In a spring balancer of a robot arm, a rod pulls this part along a steel tube of 177.8 mm bore against two nested coil springs, with 2.3 to 9.2 kN over 218 mm, two million times. The outer spring is 173 mm outside and 139 inside, the inner one 133 and 107, and the inner one's seat must stand 10 mm further toward the springs. The rod has a 28 mm shoulder, then 39 mm of M20 thread with a locking nut 30 mm across flats and 24 mm high; the tube's length is short, so the nut should take none of it. We make 3,000 a year.

It slides in a steel tube with little grease, so I choose ductile iron, whose graphite helps it run. It is all round, so it is turned from continuously cast bar with no pattern.

The rim is 177.2 mm across and 16 mm thick, with 0.3 mm of play a side. Two steps rise from it, 138 and 106 mm across and 10 mm high each. The first centres the outer spring and seats the inner one, and the second centres the inner spring. Each has 1 mm of play in its coil.

The nut goes inside. A pocket 46 mm wide and 24 mm deep swallows it flush and leaves room for a socket round its corners. A 12 mm web remains between nut and rod shoulder, with a 20.5 mm hole for the thread. Round the nut's 30 mm flats, 9.2 kN shears that web at only 9,200 / (π × 30 × 12) = 8 MPa.

The part in FreeCAD (millimetres):

```python
"""Piston."""

import FreeCAD as App
import Part
from FreeCAD import Vector

LEAD = 1  # lead-in chamfer

CAN_BORE = 177.8
SPRING_STEP, SPRING_PILOT_H, PISTON_BORE = 10, 20, 20.5  # the inner spring stands on the step that centres the outer
PISTON_T, PISTON_WEB, NUT_POCKET_D = 16, 12, 46  # the nut lies in the piston, which leaves the can's whole length to the springs
OUTER_SPRING, INNER_SPRING = (17, 173), (13, 133)  # wire and outer diameter
OUTER_PILOT_D, INNER_PILOT_D = (outer - 2 * wire - 1 for wire, outer in (OUTER_SPRING, INNER_SPRING))


def make_piston():
    rim, outer_pilot, inner_pilot = (CAN_BORE - 0.6) / 2, OUTER_PILOT_D / 2, INNER_PILOT_D / 2
    pocket, bore = NUT_POCKET_D / 2, PISTON_BORE / 2
    pocket_top = SPRING_PILOT_H - PISTON_WEB
    profile = [  # (radius, height)
        (pocket + LEAD, -PISTON_T),
        (rim - LEAD, -PISTON_T),
        (rim, -PISTON_T + LEAD),
        (rim, -LEAD),
        (rim - LEAD, 0),
        (outer_pilot, 0),
        (outer_pilot, SPRING_STEP - LEAD),
        (outer_pilot - LEAD, SPRING_STEP),
        (inner_pilot, SPRING_STEP),
        (inner_pilot, SPRING_PILOT_H - LEAD),
        (inner_pilot - LEAD, SPRING_PILOT_H),
        (bore + LEAD, SPRING_PILOT_H),
        (bore, SPRING_PILOT_H - LEAD),
        (bore, pocket_top + LEAD),
        (bore + LEAD, pocket_top),
        (pocket, pocket_top),
        (pocket, -PISTON_T + LEAD),
    ]
    points = [Vector(r, 0, z) for r, z in profile]
    face = Part.Face(Part.makePolygon(points + points[:1]))
    return face.revolve(Vector(0, 0, 0), Vector(0, 0, 1), 360)


result = make_piston()
Part.show(result)
```
